- Holds up to 1 g of caught insects in an air stream, and is pulled out by hand to be emptied.
- Datum: front face of the collar it plugs into, + pointing downstream.
- Collar: bore 34.8 mm, 12.5 mm deep. Behind it is a space 38 mm wide, free to +88 mm; air must be able to leave all along the sides.
- Ahead: a barrel of 37.5 mm bore, taken off first. Its ribs allow the basket to reach −7.3 mm.
- A funnel with a 30.8 mm body plugs into the front. Its two opposite barbs, 5 mm wide, stand out to radius 16 mm, 3.4 mm behind the basket's front rim. It pulls out with about 17 N.
- Seal: O-ring 32 × 1.5 mm in the collar's bore.
- A tubular PP mesh with 0.5 mm openings, 30.6 mm in bore and 0.3 mm thick, covers the air outlets.
- 10,000 a year.

The basket is a cage that carries the mesh, and PP lets the mesh be welded straight onto it. Two mould halves form the windows, and a core is drawn out of the mouth. The windows therefore face two opposite sides.

There are sixteen, each 10.5 × 11 mm with 1.4 mm bars between: 1,850 mm² seen from the sides. The cage is 30.6 mm across and reaches 73.5 mm back. That leaves more than 3 mm round the mesh for the air.

At the front, two flanges 36.8 mm across stand either side of a waist 2 mm deep, where fingers grip it. The rear flange seats on the collar. The front one reaches −7 mm, just short of the limit.

A groove 2.1 mm wide holds the O-ring, which seals the basket and also keeps it in place while the barrel is off. Two small windows in the waist catch the funnel's barbs.

The part in CadQuery (millimetres):

```python
"""Trap basket. A cage that carries the gauze and holds the catch. Fingers pull it out by the waist between its flanges."""

import math
import cadquery as cq

DRAFT = 0.6  # degrees, on moulded walls
FLANGE_R = 18.4
FLANGE_T = 0.9
GRIP_L = 7
GROOVE_Z = 2
GROOVE_W = 2.1
LAND_R = 17.2
BASKET_R, BASKET_L, BASKET_WALL, BASKET_NECK, BASKET_DOME = 16.25, 72, 0.9, 10, 1.5
CAGE_R = 15.3
CAGE_Z = 14
CAGE_WINDOW = (10.5, 11)
CAGE_BAR = 1.4
CAGE_ROWS = 4
CATCH_W = 5
CATCH_Z = 3.4


def lean(height, degrees=DRAFT):
    """How far a drafted wall leans over that height."""
    return height * math.tan(math.radians(degrees))


def basket_inside():
    bore, cage, floor = BASKET_R - BASKET_WALL - 0.05, CAGE_R - BASKET_WALL, BASKET_L + BASKET_DOME - BASKET_WALL
    return [(bore + 0.5, -GRIP_L), (bore + lean(GRIP_L + BASKET_NECK), 0.5 - GRIP_L), (bore, BASKET_NECK), (cage, CAGE_Z - 1),
            (cage - lean(BASKET_L - CAGE_Z), BASKET_L - BASKET_WALL + 0.1), (2, floor), (0, floor)]


tip, waist, back, (wide, long) = BASKET_L + BASKET_DOME, BASKET_R + 0.15, GROOVE_Z + GROOVE_W, CAGE_WINDOW
grip = [(FLANGE_R, -GRIP_L), (FLANGE_R, FLANGE_T - GRIP_L), (waist, FLANGE_T - GRIP_L + 0.1), (waist, -FLANGE_T - 0.1), (FLANGE_R, -FLANGE_T), (FLANGE_R, -0.06)]
groove = [(LAND_R, 0), (LAND_R, GROOVE_Z - 0.08), (BASKET_R, GROOVE_Z), (BASKET_R, back), (LAND_R, back + 0.08), (LAND_R, back + 0.6), (BASKET_R, back + 1.6)]
cage = [(BASKET_R, CAGE_Z - 0.1), (CAGE_R, CAGE_Z), (CAGE_R, BASKET_L - 0.6), (CAGE_R - 0.6, BASKET_L), (2, tip), (0, tip)]
basket = (
    cq.Workplane("XZ")
    .polyline([*grip, *groove, *cage, *basket_inside()[::-1]])
    .close()
    .revolve(360, (0, 0, 0), (0, 1, 0))
)
windows = (
    cq.Workplane("YZ")
    .center(0, (CAGE_Z + BASKET_L) / 2)
    .rarray(wide + CAGE_BAR, long + CAGE_BAR, 2, CAGE_ROWS)
    .rect(wide, long)
    .extrude(FLANGE_R, both=True)
)
# The cone's two barbs snap into these windows
catches = (
    cq.Workplane("YZ")
    .center(0, CATCH_Z - GRIP_L - 0.8 + 2.8 / 2)
    .rect(CATCH_W + 1.4, 2.8)
    .extrude(FLANGE_R, both=True)
)

result = basket.cut(windows).cut(catches)
```
